- Inner half of a toy robot's left shoulder block. It carries the arm, which turns right round by hand and stays put.
- Datum: the shoulder axis; x = 0 at the joint with the outer half, positive outward; y rearward, z up.
- Torso: flat at x = -13.4.
- Arm drive: a shoulder 7.5 mm across at x = -13.2, then a 5 mm spigot to x = -7.4, ending in an 8 mm washer and a screw. A 15 N coil spring, 6.8 across and 4 long, sits under the washer.
- Outer half: outline y -13.2 to 12.8, z -7.7 to 13.9; a 4.4 mm screw boss at (9.2, 1.4) entering 1 mm, for a 2.3 x 6 tapping screw with a 4.4 mm head; a 1.6 x 2 dowel at (-8.6, 1.4).
- Upper arm: a tenon at y -5.6 to 3.4, up to z = -1.3, reaching x = -4.4 and narrowing toward there by 1° a side.
- Pull along the axis: 69 N.
- 200,000 a year.

The spring needs a floor to press against, and the block has to stand clear of the torso. A hub does both. It is 15 mm across and reaches from the block to x = -13.2, 0.2 mm short of the torso. Its floor is 1.8 mm thick with a 5.2 mm bore for the spigot. The spring presses this floor onto the drive's shoulder, and that friction holds the pose. The hub is hollow, about 12 mm across, so washer and screw go in from the open side.

I mould it in ABS with 1.3 mm walls, 2.3 mm at the raised band, drawn along the shoulder axis. Hub, screw well, dowel socket and tenon pocket all lie in that direction, so no slide is needed. The tenon pocket has 0.08 mm of room at each side of the tenon, and the same draft. The screw's head sinks into a well on the torso side, out of sight.

In a 69 N pull the spring closes up and the floor takes the load. I estimate that it bears 59 N if the pull lasts, so this is the weak spot; a short pull is to be tested. A pull on the arm also pries the outer half off its one screw, which stands 9.2 mm from the axis and 3.6 mm from the rim: 69 x 12.8 / 3.6 = 245 N on the screw and its 1.3 mm seat. So the test must pull on the arm with the block screwed shut, not on the floor alone.

The model, in CadQuery:

```python
"""Left shoulder inner."""

import math
import cadquery as cq

WALL = 1.3
DRAFT = 1.0
CORE_DRAFT, PIN_DRAFT = 0.7, 0.55
CLEAR_D, BOSS_D, WELL_D = 2.5, 4.4, 4.9
SPIGOT = 1.0  # a screw boss reaches this far into the other half
SCREW_SEAT = SPIGOT + WALL  # from the seam to the screw's head
DOWEL_D, DOWEL_L, POST_D = 1.6, 2.0, 3.6
PLAY = 0.2  # running fits in mouldings, on the diameter
ARM_FACE = -13.2  # the hub's end, 0.2 short of the torso
ARM_HUB_D = 15
ARM_DECK = -7.7  # underside of the shoulder block
LEFT_DRUM = [(-11.6, -7.7, 3), (12.8, -7.7, 3), (12.8, 13, 8), (-11.6, 13, 8)]
LEFT_DRUM_HALF, LEFT_BAND_HALF = 7.2, 4.4
LEFT_BAND = [(-12.6, -2.6, 1), (0, -2.6, 0), (0, 13.9, 1), (-7, 13.9, 5), (-12.6, 8, 5)]
LEFT_BAND_RIBS = [(-12.1, 6.4), (-11.1, 9.2)]
BLOCK_SCREW, BLOCK_DOWEL = (9.2, 1.4), (-8.6, 1.4)
ARM_TENON_Y, ARM_TENON_H, ARM_TENON_HALF = (-5.6, 3.4), 6.4, 4.4
CLOSE_PLAY = 0.1  # on the diameter, for the screw boss that locates the other half
ROCKER_SPIGOT_D = 5
HUB_WALL = 1.8


def lean(draft, depth):
    return math.tan(math.radians(draft)) * abs(depth)


def oblong(u0, u1, v0, v1, radius=0):
    return [(u0, v0, radius), (u1, v0, radius), (u1, v1, radius), (u0, v1, radius)]


def outline(points, w, grow=0.0):
    """The closed wire through the points at depth w, offset outward by grow."""
    corners = [complex(u, v) for u, v, _ in points]
    path = cq.Workplane("YZ", origin=(w, 0, 0))
    for k, corner in enumerate(corners):
        come, go = corner - corners[k - 1], corners[(k + 1) % len(corners)] - corner
        come, go = come / abs(come), go / abs(go)
        turn = math.atan2((go / come).imag, (go / come).real)
        corner += -1j * grow * (come + go) / (1 + math.cos(turn))
        run = [corner]
        if points[k][2]:
            radius = max(points[k][2] + grow, 0.1)
            reach, inward = radius * math.tan(turn / 2), (go - come) / abs(go - come)
            run = [corner - come * reach, corner + inward * radius * (1 / math.cos(turn / 2) - 1), corner + go * reach]
        run = [(p.real, p.imag) for p in run]
        path = path.lineTo(*run[0]) if k else path.moveTo(*run[0])
        if len(run) == 3:
            path = path.threePointArc(run[1], run[2])
    return path.close().val()


def capped(wall, crown):
    """A solid with straight sides through the first wires, and a rounded edge through the others."""
    sides, edge = cq.Solid.makeLoft(wall, True), cq.Solid.makeLoft([wall[-1], *crown])
    joint = cq.Face.makeFromWires(wall[-1]).Center()
    faces = [face for solid in (sides, edge) for face in sorted(solid.Faces(), key=lambda f: (f.Center() - joint).Length)[1:]]
    return cq.Solid.makeSolid(cq.Shell.makeShell(faces)).fix()


def slab(points, w0, w1, edge=0.0, grow=0.0):
    """The outline raised from w0 down to w1. It narrows by the draft, and its far edge is eased."""
    narrow = grow - lean(DRAFT, w1 - w0)
    base = outline(points, w0, grow)
    if not edge:
        return cq.Workplane(obj=cq.Solid.makeLoft([base, outline(points, w1, narrow)], True))
    steps = [(1, 0), (0.3, 0.3), (0, 1)]
    wires = [base, *(outline(points, w1 + edge * down, narrow - edge * inward) for down, inward in steps)]
    return cq.Workplane(obj=capped(wires[:2], wires[2:]))


def turned(centre, section):
    """A solid of revolution about the x direction through the centre, from its section (radius, depth)."""
    return (
        cq.Workplane("XY", origin=(0, *centre))
        .polyline([(w, r) for r, w in section])
        .close()
        .revolve(360, (0, 0), (1, 0))
    )


def peg(centre, d, w0, w1, draft=CORE_DRAFT, edge=0.0):
    """A round post, d across at w0, that narrows toward w1 and has a rounded tip."""
    tip = d / 2 - lean(draft, w1 - w0)
    post = turned(centre, [(0, w0), (d / 2, w0), (tip, w1), (0, w1)])
    return post.faces("<X").edges().fillet(edge) if edge else post


def hole(centre, d, w0, w1):
    return peg(centre, d, w0, w1, 0)


def screw_tube(centre, reach):
    """The wall round the screw's well, with a socket for the other half's boss and the screw's hole."""
    socket, tube = BOSS_D / 2 + 0.05, WELL_D / 2 + 1
    return turned(centre, [
        (socket, 0), (tube, 0), (tube + lean(CORE_DRAFT, reach), -reach),
        (CLEAR_D / 2, -reach), (CLEAR_D / 2, -SPIGOT), (socket, -SPIGOT),
    ])


def dowel_post(centre, reach, play=0.09):
    """A boss from the wall to the seam, with a blind hole."""
    bore, depth = DOWEL_D + play, DOWEL_L + 0.6
    return turned(centre, [
        (bore / 2, 0), (POST_D / 2, 0), (POST_D / 2 + lean(CORE_DRAFT, reach), -reach),
        (0, -reach), (0, -depth), (bore / 2 - lean(PIN_DRAFT, depth), -depth),
    ])


# the cavity shapes the outside
outside = slab(LEFT_DRUM, 0, -LEFT_DRUM_HALF, 1.8).union(slab(LEFT_BAND, 0, -LEFT_BAND_HALF, 0.7))
for at in LEFT_BAND_RIBS:
    outside = outside.union(peg(at, 2.2, 0, -LEFT_BAND_HALF - 0.3, 1, 0.5))
outside = (
    outside
    .union(peg((0, 0), ARM_HUB_D, -4, ARM_FACE, 1, 0.6))
    .cut(peg(BLOCK_SCREW, WELL_D, -SCREW_SEAT, -15, -CORE_DRAFT))
)

# the core shapes the inside
arm_tenon = oblong(*ARM_TENON_Y, ARM_DECK - 2, ARM_DECK + ARM_TENON_H, 0.8)
inside = (
    slab(LEFT_DRUM, 1, -(LEFT_DRUM_HALF - WALL), 0.8, -WALL)
    .union(slab(arm_tenon, 1, -(ARM_TENON_HALF + 0.05), grow=0.1))
    .cut(dowel_post(BLOCK_DOWEL, 16))
    .union(peg((0, 0), ARM_HUB_D - 2 * WALL, -3, ARM_FACE + HUB_WALL))
    .cut(screw_tube(BLOCK_SCREW, 15))
    .union(hole(BLOCK_SCREW, BOSS_D + CLOSE_PLAY, 1, -SPIGOT))
    .union(hole((0, 0), ROCKER_SPIGOT_D + PLAY, -8, ARM_FACE - 1))
)

result = outside.cut(inside)
```
